- Anchors a safety tether on top of a drone during rehearsals.
- Stands on a flat plate, about 90 mm wide across the aircraft. Two M3 screws come up through it, 28 mm either side of the centre.
- The tether ends in a hook of 12 mm bar, which must hang free of a cover that rises 18 mm above the plate just behind.
- Pull: 260 N upward.
- It is taken off when the camera flies, and should add little mass.
- 20 a year, indoors.

An upright flat plate takes an upward pull in its own plane, so it can be laser-cut in one pass and needs no bend or weld. I use 6 mm 6061-T6. That thickness is set by the foot, where an M3 thread goes into the plate's edge and keeps 1.5 mm of metal on each side.

The outline is a triangle, 84 mm wide at the foot and 80 mm high. Its hole is 15 mm, for easy hooking, with its centre 65 mm up, well above the cover. Beside the hole about 16 mm of width remains: 260 / (16 x 6) = 2.7 MPa.

A window takes out the middle and leaves two legs about 8 mm wide. They come down close to the two screws, so the foot hardly bends. Each screw takes 130 N, in a hole tapped 8 mm deep.

The part in CadQuery (millimetres):

```python
"""Tether eye, drawn lying flat: the foot is at y = 0, y points up on the aircraft, and z is the thickness."""

from math import asin, atan, cos, degrees, hypot, radians, sin
import cadquery as cq

EYE_T, EYE_FOOT, EYE_RISE, EYE_R, EYE_HOLE, EYE_BOLT, EYE_THREAD = 6, 42, 66, 14, 15, 28, 8
EYE_WINDOW = ((27, 15), (15, 43))  # half width and height of its lower and upper edge


def polar(r, angle):
    return r * cos(radians(angle)), r * sin(radians(angle))


def make_tether_eye():
    slope = degrees(atan(EYE_RISE / EYE_FOOT) + asin(EYE_R / hypot(EYE_RISE, EYE_FOOT)))
    x, y = polar(EYE_R, 90 - slope)
    (low_w, low), (high_w, high) = EYE_WINDOW
    window = (
        cq.Workplane("XY")
        .polyline([(-low_w, low), (low_w, low), (high_w, high), (-high_w, high)])
        .close()
        .extrude(EYE_T)
        .edges("|Z")
        .fillet(3)
    )
    eye = (
        cq.Workplane("XY")
        .moveTo(-EYE_FOOT, 0)
        .lineTo(EYE_FOOT, 0)
        .lineTo(x, EYE_RISE + y)
        .threePointArc((0, EYE_RISE + EYE_R), (-x, EYE_RISE + y))
        .close()
        .extrude(EYE_T)
        .edges("|Z and <Y")
        .fillet(1.5)
        .cut(window)
        .pushPoints([(0, EYE_RISE - 1)])
        .circle(EYE_HOLE / 2)
        .cutBlind(EYE_T)
    )
    bolts = [(b * EYE_BOLT, 0) for b in (-1, 1)]
    foot = cq.Workplane("XZ", origin=(0, 0, EYE_T / 2)).pushPoints(bolts)
    return (
        eye
        .cut(foot.circle(1.5).extrude(-EYE_THREAD))
        .cut(
            cq.Workplane("XZ", origin=(0, 0, EYE_T / 2))
            .pushPoints(bolts)
            .circle(1.25)
            .extrude(-(EYE_THREAD + 2.2))
        )
    )


result = make_tether_eye()
```
